A pump's suction pipe, 42.4 mm in outside diameter, goes down through a 96 mm opening in the flat top of a hydraulic tank. The opening is closed by a steel cover, 130 × 236 mm with 40 mm corner radii, which has a 47.4 mm hole round the pipe and is held by two M8 screws, 100 mm either side of the pipe's axis. Dust must stay out and splashing mineral oil, at up to 60 °C, must stay in, both under the cover and round the pipe. There is no pressure, as the tank breathes elsewhere. The pipe shakes a little with the pump. One is needed per machine, 150 a year.

Two leaks have to be stopped, and one flat piece can stop both. Under the cover it works as an ordinary gasket; at the pipe its hole is 38 mm, 4.4 mm smaller than the pipe, so that the rubber grips it. The steel cover's hole leaves 2.5 mm all round, and the rubber lip has to bridge this gap and follow the pipe's shaking. A hole only 0.6 mm smaller than the pipe couldn't be relied on to do so: the grip would be only 0.3 mm a side, and with a pipe 0.4 mm under size and a hole cut 0.5 mm over, the hole would be 0.3 mm larger than the pipe. At 38 mm the lip is stretched by about 12% and turns against the pipe, with 2.2 mm a side to take up these errors and the shaking.

NBR withstands mineral oil at 60 °C. The sheet is 2 mm thick and cut flat, with no mould; the screws squeeze it to about 1.7 mm.

The outline is the cover's own, 130 × 236 mm, so that no edge stands out or is left unsupported. Beside the 96 mm opening this gives a sealing land 17 mm wide at the narrowest place. Two 9 mm holes clear the M8 screws.

CAD program (OpenSCAD, mm):

```openscad
// Suction gasket.

$fn = 192;

GASKET_T = 2;
SUCTION_D = 42.4;
SUCTION_COVER = [130, 236];
SUCTION_SCREWS = [[0, -100], [0, 100]];
CLEAR_M8 = 9;
CORNER_R = 40;

hole = SUCTION_D - 4.4;  // its lip stretches over the pipe and follows it
t = GASKET_T;
eps = 0.01;

module rectangle(size, radius) {
    offset(r = radius)
        square([size[0] - 2 * radius, size[1] - 2 * radius], center = true);
}

// Clearance holes for screws, through the thickness.
module cleared(points, d, depth) {
    for (p = points)
        translate([p[0], p[1], -eps])
            cylinder(d = d, h = depth + 2 * eps);
}

difference() {
    linear_extrude(height = t)
        rectangle(SUCTION_COVER, CORNER_R);
    cleared([[0, 0]], hole, t);
    cleared(SUCTION_SCREWS, CLEAR_M8, t);
}
```
